A drone's spray tank hangs between its four legs. At each leg a saddle stands on the tank's side, and this part closes over the leg from outside.

- Leg: 18 mm tube, leaning 20° from upright, its top toward the tank, in the plane square to the tank's side.
- Two M4 threads in the tank, level with each other, 14.5 mm to each side of the leg's axis. Their faces lie 22.6 mm inward of that axis, and the thread is 11 mm long. The tank's moulding lets their spacing vary by ±1.1 mm.
- The saddle ends just short of the plane through the leg's axis.
- Screws are tightened to 0.6 N m, to spare the plastic tank.
- Full tank and battery weigh 16 kg, shared by four clamps; landing adds 37.5 m/s².
- Must not mar the leg. Spray and sun.
- 8,000 a year.

The inserts' scatter shapes this part. Each screw passes a slot of 4.5 × 5.5 mm, long in the direction of the other screw. A 4 mm screw can shift 0.75 mm either way in it, so the pair takes up ±1.5 mm.

Landing loads a clamp with 16 × (9.8 + 37.5) / 4 = 190 N. At 0.6 N m each screw pulls 750 N, level and so 20° off square to the leg. Of the pair's 1500 N, 1500 × sin 20° = 510 N drives this part up the leg, and a friction of 0.15 × 1500 × cos 20° = 210 N does not stop it: as it is tightened it climbs a few tenths of a millimetre, until its slots rest on the screws, which take the other 300 N sideways. They then tie it to the saddle, and the leg slips only when both faces do, at about 2 × 210 = 420 N.

The bosses end 8 mm outside the leg's axis. An M4 × 40 screw then goes 40 − 8 − 22.6 = 9.4 mm into the tank's thread. Its head presses the plastic with about 41 MPa, which glass-filled nylon bears.

Nylon also spares the leg's surface, and moulding forms the slots and the 20° trough without machining. The part is 20 mm high with a 2.8 mm shell, and stops 0.4 mm short of the leg's axis, so it grips before it meets the saddle.

The model, in CadQuery:

```python
"""Tank clamp. Own x points up, and z is level and points away from the tank; the origin lies on the leg's axis, midway between the screws."""

import math
import cadquery as cq

MOULD_DRAFT = 1
CLEAR = {3: 3.4, 4: 4.5, 5: 5.5}
GEAR_D = 18
SPLAY = 20
TEE_WALL = 2.5
TEE_GAP = 0.4
TANK_CLAMP_H = 20
TANK_CLAMP_SCREW = 14.5
INSERT_SLOT = 5.5  # the slots' length takes up the scatter of the tank's inserts
SIDES = (1, -1)


def sin(degrees):
    return math.sin(math.radians(degrees))


def cos(degrees):
    return math.cos(math.radians(degrees))


CLAMP_CAP_H = 8
LEG_FACE = cq.Plane((0, 0, 0), (cos(SPLAY), 0, -sin(SPLAY)), (sin(SPLAY), 0, cos(SPLAY)))  # holds the leg's axis, seen from a tank clamp
LEG_SECTION = cq.Plane((0, 0, 0), (0, 1, 0), (cos(SPLAY), 0, -sin(SPLAY)))
SCREWS = [(0, s * TANK_CLAMP_SCREW) for s in SIDES]


def clamp_bore():
    return cq.Workplane(LEG_SECTION).circle(GEAR_D / 2).extrude(20, both=True)


def clamp_pins(reach):
    """The cores of the two screw slots, which widen from the ends of the bosses toward the parting."""
    start, draft = 4, 0.5
    wider = 2 * (start + reach) * math.tan(math.radians(draft))
    return (
        cq.Workplane("XY", origin=(0, 0, -start))
        .pushPoints(SCREWS)
        .slot2D(INSERT_SLOT + wider, CLEAR[4] + wider, 90)
        .extrude(start + reach, taper=draft)
    )


def clamp_outline():
    return cq.Workplane("XY", origin=(0, 0, -5)).rect(TANK_CLAMP_H, 40).extrude(25, taper=MOULD_DRAFT)


reach = CLAMP_CAP_H

bosses = (
    cq.Workplane("XY", origin=(0, 0, -4))
    .pushPoints(SCREWS)
    .circle(9.6 / 2)
    .extrude(4 + reach, taper=0.6)
)
cap_side = cq.Workplane(LEG_FACE).workplane(offset=TEE_GAP).rect(80, 80).extrude(40)

clamp = (
    cq.Workplane(LEG_SECTION)
    .circle((GEAR_D + 2 * TEE_WALL + 0.6) / 2)
    .extrude(20, both=True)
    .intersect(clamp_outline())
    .union(bosses)
    .intersect(cap_side)
    .cut(clamp_bore())
    .cut(clamp_pins(reach))
)

result = clamp
```
